- Floor plate of an indoor mobile robot; everything stands on it. Datum: robot axis, front toward −y. Underside 76 mm above the floor.
- Above: six posts at (±150, ±105) and (±100, −172), and four suspension rods at (±118, ±55), all held by M6 screws from below.
- Below: five casters, each with four M5 screws on a 40 mm square, at (±117, ±116) and (0, −166.5); one caster with an M10 stem at (0, 200).
- Tyres of 170 x 45 mm at x = ±170 rise and fall through it, as do axle blocks of 36 x 48 mm at (±118, 0) and 6 mm motor leads at x = ±80.
- A skirt of 222 mm inside radius surrounds it.
- Worst load: 711 N up on the stem caster's wheel, at y = 215.
- The robot needs at least 10 kg at this level against tipping.
- 300 a year; wet floors.

The plate has to be stiff, heavy and low, so I use thick mild steel. A disc of 219 mm radius, 12 mm thick, weighs, less its openings, 0.116 m² x 12 mm x 7.85 = 10.9 kg. An aluminium plate of that size would give under 4 kg.

Laser cutting gives the outline. Each wheel arch leaves 6 mm round the tyre, and a narrower well leaves 4 mm before and behind the axle block and reaches in to x = 76 for the motor lead. The wells leave a waist 152 mm wide, the weakest section. If the plate alone carried the tail load as far as the waist's front end, the stress there would be 711 N x 243 mm / 3648 mm³ = 47 MPa.

Twelve millimetres also takes the M5 and M10 threads directly, so no nuts stand above. Posts and rods get 6.6 mm holes, which let the rods find their own pitch before tightening. Other holes serve sensors, brackets, wires and a drain hose. Powder coat guards against wet floors.

The part in CadQuery (millimetres):

```python
"""Base plate."""

import cadquery as cq

PLATE_R = 219
BASE_T = 12
TRACK = 340
WHEEL_R = 85
WHEEL_W = 45
CARRIER_X = 118
CLAMP_L = 48
ROD_Y = 55
CASTER_X = 117
CASTER_Y = 116
NOSE_Y = 166.5
CASTER_PITCH = 40
TAIL_Y = 200
TAIL_STEM = 10
CLIFF_ANGLE = 21
CLIFF_R = 194
CLIFF_PITCH = 37
POST_X = 150
POST_Y = 105
FRONT_POST = (100, -172)
BATTERY_L = 224
PAD_GAP = 6
SHEET_T = 2
BRIDGE_FEET = (26, 46)
BRIDGE_Y = BATTERY_L / 2 + PAD_GAP + SHEET_T
BRACKET_PITCH = 45
BRACKET_BOLT = 16
CAMERA_Y = -181
HOLDER_T = 12
HOLDER_Y = 204
HOLDER_PITCH = 50
TRAY_DRAIN = (-38, 182)
WIRE_WAY = (78, 160)
WHEEL_PLAY = 6
WELL_X = 76
HOSE_WAY = 20
WIRE_HOLE = 12
CLEAR = {3: 3.4, 4: 4.5, 5: 5.5, 6: 6.6}
SIDES = (1, -1)


def grid(width, length, centre=(0, 0)):
    """The four corners of a bolt pattern."""
    return [(centre[0] + i * width / 2, centre[1] + j * length / 2) for i in SIDES for j in SIDES]


def pair(pitch, y=0):
    return [(i * pitch / 2, y) for i in SIDES]


POSTS = grid(2 * POST_X, 2 * POST_Y) + pair(2 * FRONT_POST[0], FRONT_POST[1])
RODS = grid(2 * CARRIER_X, 2 * ROD_Y)
CASTERS = grid(2 * CASTER_X, 2 * CASTER_Y) + [(0, -NOSE_Y)]
CASTER_BOLTS = [p for at in CASTERS for p in grid(CASTER_PITCH, CASTER_PITCH, at)]
BRIDGE_TOES = (-BRIDGE_Y - BRIDGE_FEET[0], BRIDGE_Y + BRIDGE_FEET[1])
BRIDGE_BOLTS = pair(104, BRIDGE_TOES[0] + 9) + pair(104, BRIDGE_TOES[1] - 9)
CAMERA_BOLTS = pair(BRACKET_PITCH, CAMERA_Y + BRACKET_BOLT)
HOLDER_BOLTS = pair(HOLDER_PITCH, HOLDER_Y + HOLDER_T / 2)
WIRE_WAYS = grid(2 * WIRE_WAY[0], 2 * WIRE_WAY[1])
CLIFFS = [cq.Location((0, 0, 0), (0, 0, 1), a) for a in (180 - CLIFF_ANGLE, CLIFF_ANGLE, 180 + CLIFF_ANGLE, -CLIFF_ANGLE)]
CLIFF_BOLTS = [(place * cq.Location((px, py, 0))).toTuple()[0][:2] for place in CLIFFS for px, py in pair(CLIFF_PITCH, -CLIFF_R)]


def outline(*corners):
    """A plate-thick block through corners (u, v), or (u, v, radius) where they are rounded."""
    block = cq.Workplane("XY").polyline([c[:2] for c in corners]).close().extrude(BASE_T)
    for u, v, *radius in corners:
        if radius:
            block = block.edges(cq.selectors.NearestToPointSelector((u, v, BASE_T / 2))).fillet(radius[0])
    return block


x, y, well = TRACK / 2 - WHEEL_W / 2 - WHEEL_PLAY, WHEEL_R + WHEEL_PLAY, CLAMP_L / 2 + 4
arch = outline((PLATE_R + 10, -y), (PLATE_R + 10, y), (x, y, 8), (x, well, 4), (WELL_X, well, 6), (WELL_X, -well, 6), (x, -well, 4), (x, -y, 8))
plate = (
    cq.Workplane("XY")
    .circle(PLATE_R)
    .extrude(BASE_T)
    .cut(arch)
    .cut(arch.rotate((0, 0, 0), (0, 0, 1), 180))
)
result = (
    plate.faces(">Z")
    .workplane(origin=(0, 0, BASE_T))
    .pushPoints(POSTS + RODS)
    .hole(CLEAR[6])
    .pushPoints(CASTER_BOLTS)
    .hole(5)  # M5
    .pushPoints([(0, TAIL_Y)])
    .hole(TAIL_STEM)  # M10
    .pushPoints(CAMERA_BOLTS + BRIDGE_BOLTS)
    .hole(4)  # M4
    .pushPoints(HOLDER_BOLTS)
    .hole(CLEAR[4])
    .pushPoints([TRAY_DRAIN])
    .hole(HOSE_WAY)
    .pushPoints(CLIFF_BOLTS)
    .hole(3)  # M3
    .pushPoints(WIRE_WAYS)
    .hole(WIRE_HOLE)
)
```
